At the lower end of a vacuum's wand, a latch and the brush's 100 V wires lie on the outside of the neck. They need a cover. X runs up the wand from the neck's foot, Z outward from the wand's axis.

The neck is a 41 mm round that tapers below X 34, to 40.4 mm at its foot; from X 34 to its top at X 113 it has a flat at Z 19. Below its foot it continues as a pipe, 35.5 mm across and then 31. A joint ring, fixed to the neck, closes off the lower end: its upper face leans 20° and crosses X −11.4 at Z 20. The wires go down into that ring close to the pipe.

The latch lever turns on a 4 mm pin, 12.4 mm long, at X 68, Z 21; its bar is 8 mm wide. The cover carries this pin. The button, 16 × 11 mm, is centred at X 86 and reaches Z 37. A plug sits at X 100 to 109, Y ±6, up to Z 25.3, with two 2 mm pins at Y ±2.5 out past X 113 at Z 22.3. They enter a socket on the wand's inner tube, which begins at X 117 and spans Y −4.5 to 12.2, up to Z 25.3. The tube's flat lies at Z 16, but the tube has play in the neck's mouth, and its flat can rise to Z 16.9.

Latch load: 60 N along X.

What lies under the cover gets smaller toward the floor, and so does the cover: 30 mm wide and up to Z 30 over latch and plug, then 22 mm wide and up to Z 25.5 over the wires alone. Both parts are one moulding in flame-retardant ABS, with 2 mm walls.

The lower end is cut to the joint ring's 20° slope with about 0.1 mm of room. A 2 mm wall closes it there, with an opening beside the pipe for the wires. No live wire is left in reach there.

Two forks under the roof hold the lever's pin in 4.3 mm seats that are open toward the neck, so the cover goes on over the fitted lever. The button's opening is 11.6 mm wide for an 11 mm button. The top wall is notched for the plug's pins. With the wand joined, a notch alone would leave the pins bare and live for 4 mm between the cover's end and the socket. So a hood with 2 mm walls runs on round the notch, out to X 116.7 and down to Z 17.2, which is 0.3 mm short of the socket and of the tube at its highest, so that the wand never bears on the hood. Its sides clear the neck's end by 0.3 mm too, so the cover still goes straight on. Notch and hood are 8 mm wide inside, so that the hood's sides end against the socket; at 10 mm, one side would miss it by 0.5 mm.

The underside follows the neck above X 34 within 0.05 mm, for a thin, even glue line. Below X 34 it misses this: the neck tapers, the cover's seat doesn't, and the gap grows to 0.33 mm at X 0. The seat must taper too, to 40.5 mm across at X 0, before the cover is made. Beside the 31 mm pipe it misses as well: the cover's sides end at Z 12, and their outer edges stand up to 1.1 mm off the pipe. There the sides must run down to Z 10 before the pipe's seat is cut. Glue also saves bosses beside the wires.

The model, in CadQuery, still with the untapered seat and the sides that end at Z 12:

```python
"""Neck cover. It runs down on to the yoke, which is the joint ring, and shuts the wires in."""

from math import cos, radians, sin, sqrt, tan
import cadquery as cq

SHELL = 2.5
NECK_FOOT = 205
NECK_TOP = 318
OUTER = (20.5, 19)
SPIGOT = 77
LATCH_PIVOT = 45
BUTTON_ARM = 18
ROCKER_Z = 21.05
SWIVEL_HEIGHT = 138
BRANCH_D = 31
SOCKET_D = 35.5
TWIST_AT = 40
TWIST_LEAN = 20  # the joint ring's axis leans from the wand's, so that a turn of the wrist steers the nozzle
DRAFT = 1.5


def inset(row, by, z):
    """A row (x0, x1, y0, y1, corner radius, z), moved in and to another height."""
    x0, x1, y0, y1, r, _ = row
    return (x0 + by, x1 - by, y0 + by, y1 - by, r and max(r - by, 0.3), z)


def outline(x0, x1, y0, y1, r, z):
    plane = cq.Workplane("XY", origin=(0, 0, z))
    if not r:
        return plane.moveTo((x0 + x1) / 2, (y0 + y1) / 2).rect(x1 - x0, y1 - y0).val()
    k = r * (1 - 1 / sqrt(2))
    return (
        plane.moveTo(x0 + r, y0)
        .lineTo(x1 - r, y0)
        .threePointArc((x1 - k, y0 + k), (x1, y0 + r))
        .lineTo(x1, y1 - r)
        .threePointArc((x1 - k, y1 - k), (x1 - r, y1))
        .lineTo(x0 + r, y1)
        .threePointArc((x0 + k, y1 - k), (x0, y1 - r))
        .lineTo(x0, y0 + r)
        .threePointArc((x0 + k, y0 + k), (x0 + r, y0))
        .close()
        .val()
    )


def loft(rows, ruled=False):
    return cq.Workplane(obj=cq.Solid.makeLoft([outline(*row) for row in rows], ruled))


def block(x0, x1, y0, y1, z0, z1, r=0, draft=0):
    """A block from z0, narrowing to z1 by the draft."""
    row = (x0, x1, y0, y1, r, z0)
    return loft([row, inset(row, abs(z1 - z0) * tan(radians(draft)), z1)], ruled=True)


def body(rows, wall=0):
    """A drafted skirt under a smooth dome. With wall: the room inside, open past the foot."""
    foot, waist, shoulder, crown = rows
    if wall:
        lean = radians(DRAFT)
        foot = inset(foot, wall, foot[-1] - 0.5)
        waist = inset(waist, wall * cos(lean), waist[-1] - wall * sin(lean))
        shoulder = inset(shoulder, wall * tan(radians(45) - lean / 2), shoulder[-1] - wall)
        crown = inset(crown, 0, crown[-1] - wall)
    halfway = tuple((a + b) / 2 for a, b in zip(waist, shoulder))
    dome = []
    for k in range(9):
        t = k / 8
        dome.append(tuple((1 - t) ** 2 * a + 2 * t * (1 - t) * b + t**2 * c for a, b, c in zip(halfway, shoulder, crown)))
    return loft([foot, halfway], ruled=True).union(loft(dome))


INNER_FOOT = NECK_TOP - SPIGOT


def cover_rows(x0, x1, half, top, foot=12, edge=5):
    """Rows of a drafted block with a round far edge."""
    row = (x0, x1, -half, half, 1.5, foot)
    height, slope = top - foot, tan(radians(DRAFT))
    waist = height - 2 * edge
    return [row, inset(row, waist * slope, foot + waist), inset(row, height * slope, top), inset(row, edge, top)]


def pin_notch(x, half=5):
    """Lets a plug's pins or a cable through a cover's end wall."""
    return block(x - 4, x + 4, -half, half, 8, 24.5, draft=1)


NECK_COVER = [cover_rows(36, NECK_TOP - NECK_FOOT, 15, 30), cover_rows(-24, 50, 11, 25.5)]


def below_yoke(over=0):
    """All that lies under the yoke's top, or so far over it, in the neck's axes."""
    lean = radians(TWIST_LEAN)
    plane = cq.Plane(origin=(SWIVEL_HEIGHT - NECK_FOOT + TWIST_AT, 0, 0), xDir=(0, 1, 0), normal=(cos(lean), 0, -sin(lean)))
    return cq.Workplane(plane).workplane(offset=-30).rect(80, 80).extrude(37.9 + over)


NECK_PIPE_TOP, NECK_PIPE_STEP = INNER_FOOT - SHELL - SWIVEL_HEIGHT - 0.2, NECK_FOOT - SWIVEL_HEIGHT - 1


def neck_pipe_outside(grow=0):
    return (
        cq.Workplane("XY", origin=(SWIVEL_HEIGHT - NECK_FOOT, 0, 0))
        .polyline([
            (30, 0),
            (30, BRANCH_D / 2 + grow),
            (NECK_PIPE_STEP - 4, BRANCH_D / 2 + grow),
            (NECK_PIPE_STEP, SOCKET_D / 2 + grow),
            (NECK_PIPE_TOP - 0.18, SOCKET_D / 2 + grow),
            (NECK_PIPE_TOP, 15.7),
            (NECK_PIPE_TOP, 0),
        ])
        .close()
        .revolve(360, (0, 0, 0), (1, 0, 0))
    )


cover = body(NECK_COVER[0]).union(body(NECK_COVER[1]))
for rows in NECK_COVER:
    cover = cover.cut(body(rows, 2).cut(below_yoke(2)))
cover = cover.cut(below_yoke())

# the forks that hold the latch lever's pin, and its button's hole
pivot = NECK_TOP - NECK_FOOT - LATCH_PIVOT
fork = block(pivot - 7.5, pivot + 7.5, 4.2, 6.3, 34, OUTER[1] + 0.2, draft=0.5).intersect(body(NECK_COVER[0], 1))
cover = cover.union(fork).union(fork.mirror("XZ"))
cover = (
    cover.cut(cq.Workplane("XZ", origin=(pivot, 0, ROCKER_Z)).circle(4.3 / 2).extrude(6.5, both=True))
    .cut(block(pivot - 2.15, pivot + 2.15, -6.5, 6.5, OUTER[1], ROCKER_Z))
    .cut(block(pivot + BUTTON_ARM - 8.4, pivot + BUTTON_ARM + 9.8, -5.9, 5.9, 40, 25.5, 3, 0.5))
)

# the wand's section along X: round, with a flat in front
top, round_end = NECK_TOP - NECK_FOOT, INNER_FOOT - NECK_FOOT - 1.9
wand = (
    cq.Workplane("YZ", origin=(30, 0, 0))
    .circle(OUTER[0] + 0.03)
    .extrude(top + 0.3 - 30)  # just past the neck's end, to leave the hood its sides
    .intersect(block(29, top + 2, -40, 40, -40, OUTER[1] + 0.03))
)
# the hood over the plug's live pins; it ends 0.3 short of the wand's socket
hood = block(top - 1, top + 3.7, -6, 6, 17.2, 26.5, draft=0.5)
cover = (
    cover.union(hood)
    .cut(wand)
    .cut(cq.Workplane("YZ", origin=(-0.1, 0, 0)).circle(OUTER[0] + 0.03).extrude(round_end + 0.1))
    .cut(neck_pipe_outside(0.05))
    .cut(pin_notch(top, 4.2))  # 8 wide at the pins, after draft
    .cut(block(-18, -7, -3, 3, 12, 19, draft=1))
)

result = cover
```
